Needed: the upper case half of a small geared servo in a toy, 20,000 a year. Datum: output axis, z 0 at the servo's underside.

1. Room: x ±10, y -20 to 10, z 20 to 40. Blocks lie against the sides and a block turns above.
2. The lower half ends at z 20. Four posts, 3.5 in diameter, rise from it to z 26 at (±7, 7) and (±7, -17). A 1.4 mm deck lies on them and is clamped by this part. Screws 1.7 x 18 enter from above. The lead's grommet lies in a notch of the lower half's rim at y 10, x ±2.5. Its neck ends at z 20, where this half shuts it in; its flanges rise to z 20.8 on both sides of the wall.
3. A bush sits in the top: flange 12 across, its underside at z 39.45; spigot 7.8; key 1.2 wide, reaching y -4.6.
4. The output gear's hub, 12 across, ends at z 37.9. It has a gate mark at radius 5 and must not rise.
5. A 1.2 mm gear pin at y -9 ends at z 39.0; its gear ends at 37.8.
6. The output can be twisted with 0.25 N m. Grease stays inside.

This half has to close the case and also line up the bush and the gear pin with the gears below. It locates on the four posts themselves: round seats of 3.7 mm give 0.1 a side. The posts stand 13.9 mm from their common middle. With that play two opposite ones may bear alone, and 250 N mm then puts only about 9 N on each.

It is moulded in ABS with 1.3 mm walls. Posts in its corners come down to z 27.4 and clamp the deck. The screw heads bear at z 38.5, deep enough to stay below the top.

The bush's recess is 13 wide with its floor at z 39.45. Below it, a thicker ring reaches down to z 38.0. This makes the 7.84 bore 1.45 mm long and holds the output gear down with 0.1 mm of play. A shallow groove at radius 5 lets the gate mark pass. A keyway stops the bush turning.

A small boss takes the pin's end in a blind 1.25 hole, so the roof stays closed.

CAD program (FreeCAD, mm):

```python
"""Servo top."""

import math
import FreeCAD as App
import Part
from FreeCAD import Vector

PITCH = 20
CELL = PITCH / 2  # half the servo's width
PLAY = 0.05  # each outer face lies this far inside the servo's room
EDGE = 0.3  # chamfer on edges, and lead-in of the pin's hole
FILLET = 0.7
DRAFT = 0.6  # degrees
LEAN = math.tan(math.radians(DRAFT))
GRIP = 0.04  # on seats that only locate a part which is trapped as well
RIB = 1.2
CORNER = 1
FIT = 0.1  # each side of a part that only lies in its seat
GATE_ROOM = 0.5
SMALL_CLEAR = 1.85
SMALL_SINK = 3.5
RUN = 0.15
BORE_LEAD = 0.2  # chamfer on the bush's bore
GATE_TRACK = 1.2  # width of the groove along which a gear's gate passes
GATE_R = {"first": 2.4, "second": 4, "wheel": 3.5, "hub": 5, "shaft": 3.2, "spindle": 2.2}
SERVO_HIGH = 40
SERVO_SEAM = 20
SERVO_WALL = 1.3
SERVO_X_SPAN, SERVO_Y_SPAN = (PLAY - CELL, CELL - PLAY), (PLAY - PITCH, CELL - PLAY)
SERVO_CEILING = SERVO_HIGH - PLAY - SERVO_WALL
SERVO_SCREWS, SERVO_POST, SERVO_SCREW_Z = [(x, y) for x in (-7, 7) for y in (7, -17)], 3.5, 38.5
DECK_Z, DECK_TOP = 26, 27.4
FINE, COARSE = 0.3, 0.4  # modules
SERVO_STAGES = [(FINE, 8, 27), (FINE, 10, 50), (COARSE, 10, 35), (COARSE, 10, 35)]  # module, pinion, wheel
SERVO_PIN_Y = -FINE * sum(SERVO_STAGES[1][1:]) / 2
SERVO_GEARS = [(27.6, 1.4, 3.5), (29.3, 1.6, 4.7), (31.2, 2.6, 6.6)]  # underside, width of the wheel, whole height
OUTPUT_Z = 34.1
COLLAR_HIGH = 0.8
CLUTCH_WIDE = 3
OUTPUT_HIGH = COLLAR_HIGH + CLUTCH_WIDE
SERVO_PIN_D, SERVO_PIN_LONG = 1.2, 13
BUSH_D = 7.8
BUSH_FLANGE = 12
BUSH_SUNK = 0.5
BUSH_Z = SERVO_HIGH - PLAY - BUSH_SUNK  # under its flange
BUSH_KEY = (1.2, 0.7)  # wide and proud


def about(middle, size):
    return middle - size / 2, middle + size / 2


def inside(span, wall):
    return span[0] + wall, span[1] - wall


def wedge(x, y, z, lean_x, lean_y):
    """A block between the spans x and y at z[0], whose sides lean inward by lean_x and lean_y up to z[1]."""
    wide, deep, high = abs(x[1] - x[0]), abs(y[1] - y[0]), abs(z[1] - z[0])
    block = Part.makeWedge(
        -wide / 2, 0, -deep / 2, lean_y - deep / 2, lean_x - wide / 2,
        wide / 2, high, deep / 2, deep / 2 - lean_y, wide / 2 - lean_x,
    )
    turn = App.Rotation(Vector(1, 0, 0), 90 if z[1] > z[0] else -90)
    block.Placement = App.Placement(Vector(sum(x) / 2, sum(y) / 2, z[0]), turn)
    return block


def pad(x, y, z, draft=DRAFT):
    """A block between the spans x and y: full size at z[0], and drafted toward z[1]."""
    lean = abs(z[1] - z[0]) * math.tan(math.radians(draft))
    return wedge(x, y, z, lean, lean)


def round_pad(x, y, z, r, lean):
    """A block with round corners, r at z[0], whose sides lean inward by lean up to z[1]."""
    shapes = [wedge(x, inside(y, r), z, lean, 0), wedge(inside(x, r), y, z, 0, lean)]
    corners = [
        (x[1] - r, y[1] - r, 0),
        (x[0] + r, y[1] - r, 90),
        (x[0] + r, y[0] + r, 180),
        (x[1] - r, y[0] + r, 270),
    ]
    for u, v, angle in corners:
        at = Vector(u, v, z[0])
        corner = Part.makeCone(r, r - lean, z[1] - z[0], at, Vector(0, 0, 1), 90)
        corner.rotate(at, Vector(0, 0, 1), angle)
        shapes.append(corner)
    return shapes[0].fuse(shapes[1:]).removeSplitter()


def pocket(x, y, z):
    """The room of a pocket above its mouth z[0], with fillets in its corners and round its floor."""
    room = pad(x, y, z)
    return room.makeFillet(FILLET, [e for e in room.Edges if e.BoundBox.ZMax > z[0] + 0.1])


def posts(points, d, z, draft=DRAFT):
    """Posts or holes: d across at z[0], and drafted toward z[1]."""
    high = abs(z[1] - z[0])
    way = Vector(0, 0, 1 if z[1] > z[0] else -1)
    if draft:
        end = d / 2 - high * math.tan(math.radians(draft))
        return [Part.makeCone(d / 2, end, high, Vector(x, y, z[0]), way) for x, y in points]
    return [Part.makeCylinder(d / 2, high, Vector(x, y, z[0]), way) for x, y in points]


def bores(points, d, z):
    return posts(points, d, z, 0)


def led_bores(points, d, z, lead=EDGE):
    """Bores with a lead-in at their mouth z[0]."""
    return bores(points, d, z) + posts(
        points, d + 2 * lead, (z[0], z[0] + math.copysign(lead, z[1] - z[0])), 45
    )


def boss(d, z, at=(0, 0)):
    return posts([at], d, z, draft=0)


def gate_track(radius, z, at=(0, 0)):
    """The ring groove along which the gate of a gear passes."""
    outer = Part.makeCylinder(radius + GATE_TRACK / 2, z[1] - z[0], Vector(at[0], at[1], z[0]))
    inner = Part.makeCylinder(radius - GATE_TRACK / 2, z[1] - z[0], Vector(at[0], at[1], z[0]))
    return outer.cut(inner)


AXIS = [(0, 0)]


def cup(x, y, z, wall):
    """An open shell: its rim lies at z[0], its closed face at z[1]."""
    shoulder = z[1] - EDGE  # where the chamfer begins
    lean = (shoulder - z[0]) * LEAN
    body = round_pad(x, y, (z[0], shoulder), CORNER, lean)
    top = round_pad(inside(x, lean), inside(y, lean), (shoulder, z[1]), CORNER - lean, EDGE + EDGE * LEAN)
    shell = body.fuse(top).removeSplitter()
    return shell.cut(pocket(inside(x, wall), inside(y, wall), (z[0], z[1] - wall)))


def corner_posts(d, z):
    """The four screw posts of the servo, d across at their ends, and two blocks behind each that fill its corner."""
    shapes = posts(SERVO_SCREWS, d + 2 * abs(z[1] - z[0]) * LEAN, z)
    reach = CELL - SERVO_WALL / 2 - SERVO_SCREWS[-2][0]
    for x, y in SERVO_SCREWS:
        u, v = x + math.copysign(reach, x), y + math.copysign(reach, y)
        shapes.append(pad((x - math.copysign(RIB, x), u), (y, v), z))
        shapes.append(pad((x, u), (y - math.copysign(RIB, y), v), z))
    return shapes


pin, over_pin, over_hub = [(0, SERVO_PIN_Y)], SERVO_GEARS[2][0] + SERVO_GEARS[2][2] + FIT, OUTPUT_Z + OUTPUT_HIGH + FIT
case = cup(SERVO_X_SPAN, SERVO_Y_SPAN, (SERVO_SEAM, SERVO_HIGH - PLAY), SERVO_WALL)
case = case.cut(posts(SERVO_SCREWS, SERVO_POST + 2 * FIT, (SERVO_SEAM, DECK_TOP)))  # seats for the bottom's posts, which locate the top
for shape in corner_posts(SERVO_POST + 3 * FIT, (SERVO_CEILING, DECK_TOP)):
    case = case.fuse(shape).removeSplitter()
case = case.fuse(posts(SERVO_SCREWS, SMALL_SINK + 1.5 * RIB, (SERVO_CEILING, SERVO_CEILING - 1), draft=0)).removeSplitter()
case = case.cut(posts(SERVO_SCREWS, SMALL_CLEAR + 2 * FIT, (SERVO_SCREW_Z, DECK_TOP)))
case = case.cut(bores(SERVO_SCREWS, SMALL_SINK, (SERVO_SCREW_Z, SERVO_HIGH)))
case = case.fuse(boss(BUSH_FLANGE + 2 * (GATE_ROOM + RIB), (SERVO_CEILING, over_hub))).removeSplitter()  # keeps the output gear down
case = case.cut(gate_track(GATE_R["hub"], (over_hub, OUTPUT_Z + OUTPUT_HIGH + GATE_ROOM)))
case = case.cut(bores(AXIS, BUSH_FLANGE + 2 * GATE_ROOM, (BUSH_Z, SERVO_HIGH)))
case = case.cut(led_bores(AXIS, BUSH_D + GRIP, (BUSH_Z, over_hub), BORE_LEAD))
case = case.cut(pad(about(0, BUSH_KEY[0] + RUN), (0, -BUSH_D / 2 - BUSH_KEY[1] - FIT), (BUSH_Z, over_hub), draft=0))
case = case.fuse(boss(3 * SERVO_PIN_D + 2 * EDGE, (SERVO_CEILING, over_pin), pin[0])).removeSplitter()
case = case.cut(led_bores(pin, SERVO_PIN_D + PLAY, (over_pin, DECK_Z + SERVO_PIN_LONG + FIT)))

result = case.removeSplitter()
Part.show(result)
```
